Design the short fixed axle of a wheel that holds a conveyor belt's edge down at a hinge. The wheel is reset along a slot whenever the conveyor's slope changes.

- The axle stands on the inner face of a 4 mm steel plate, in a slot 10.3 mm wide with 15 mm of travel. All distances below run inward from that face.
- A 6202 bearing (15 x 35 x 11 mm, inner ring standing still) fills 16.5 to 27.5 mm.
- Between plate and bearing, the wheel's bore is 30 mm across.
- A sheet guard seats on the axle's end at 32 mm and is held there by an M5 screw.
- The belt presses on the wheel with 220 N.
- Wheel and guard hide the axle from inside, so it must be set and locked from outside the plate alone.
- Dry, dusty halls.
- 600 a year.

One turned piece can be bearing seat, spacer and clamping bolt at once. I start from 17 mm hexagon bar of free-cutting steel and leave the hexagon standing for the first 16.5 mm. It bears on the plate on both sides of the slot, and its other end is the bearing's shoulder.

The seat is 14.98 mm, so the standing inner ring slides on. A circlip in a groove at 27.5 mm keeps it there. The end at 32 mm has a blind M5 thread for the guard.

Outside, an M10 thread 19 mm long takes plate, washer and lock nut. If clamping gave no help, the wheel's load would bend the thread's core with 220 x 22 / 53 mm³ = 91 MPa, which drawn steel takes easily.

Nobody can hold the axle from inside while the nut is turned. The threaded end therefore has a broached socket for a 5 mm key. Zinc plating protects the steel.

The model, in FreeCAD:

```python
"""Wheel stub. A key in its threaded end holds it from outside while the nut is tightened."""

import math

import FreeCAD as App
import Part
from FreeCAD import Vector

RAIL_W = 25
BEARING = (15, 21.4, 35, 11)  # 6202: bore, over the inner ring, outside, width
AXLE_SEAT = BEARING[0] - 0.02
WHEEL_U = 27.5
STUB_D, STUB_THREAD, STUB_FLATS, STUB_KEY, STUB_SHOULDER = 10, 19, 17, 5, WHEEL_U - BEARING[3]
CLIP = (14.3, 1.1, 1)
INFEED_JOGGLE = 7
STUB_END = RAIL_W + INFEED_JOGGLE
THREADS = {5: (0.8, 4.2, 12, 15), 6: (1, 5, 16, 19), 8: (1.25, 6.8, 20, 24), 10: (1.5, 8.5, 25, 30)}


def turned(*profile):
    """A body of revolution about z, from (diameter, z) corners."""
    points = [Vector(d / 2, 0, z) for d, z in profile]
    face = Part.Face(Part.makePolygon(points + points[:1]))
    return Part.makeSolid(face.revolve(Vector(0, 0, 0), Vector(0, 0, 1), 360))


def blind_thread(size, mouth, way):
    """A countersunk tapped hole that ends in the drill's point."""
    _, core, depth, drilled = THREADS[size]
    hole = turned((0, 0), (size + 0.6, 0), (size, 0.3), (size, depth), (core, depth), (core, drilled), (0, drilled + 0.3 * core))
    hole.Placement = App.Placement(mouth, App.Rotation(Vector(0, 0, 1), way))
    return hole


def clip_groove(z):
    """Corners of a groove for a DIN 471 ring that bears on a face at z."""
    groove, width, _ = CLIP
    return [(AXLE_SEAT, z), (groove, z), (groove, z + width), (AXLE_SEAT, z + width)]


def stub(*foot):
    """A wheel's axle, turned from hexagon bar; it stands on a hinge plate at z = 0."""
    axle = turned(*foot, (AXLE_SEAT, 0), *clip_groove(WHEEL_U), (AXLE_SEAT, STUB_END - 0.5), (AXLE_SEAT - 1, STUB_END), (0, STUB_END))
    return axle.fuse(hexagon(STUB_FLATS, 0, STUB_SHOULDER)).removeSplitter()


def hexagon(flats, z0, z1):
    r = flats / 2 / math.cos(math.radians(30))
    corners = [Vector(r * math.cos(math.radians(a)), r * math.sin(math.radians(a)), z0) for a in range(0, 360, 60)]
    return Part.Face(Part.makePolygon(corners + corners[:1])).extrude(Vector(0, 0, z1 - z0))


axle = stub((0, -STUB_THREAD), (STUB_D - 2.4, -STUB_THREAD), (STUB_D, 1.2 - STUB_THREAD), (STUB_D, 0))
axle = axle.cut(blind_thread(5, Vector(0, 0, STUB_END), Vector(0, 0, -1)))
key = turned((0, 0), (STUB_KEY, 0), (STUB_KEY, STUB_KEY + 2), (0, 1.3 * STUB_KEY + 2))
axle = axle.cut(key.translated(Vector(0, 0, -STUB_THREAD)))
axle = axle.cut(hexagon(STUB_KEY + 0.1, -STUB_THREAD, STUB_KEY - STUB_THREAD))

result = axle.removeSplitter()
Part.show(result)
```
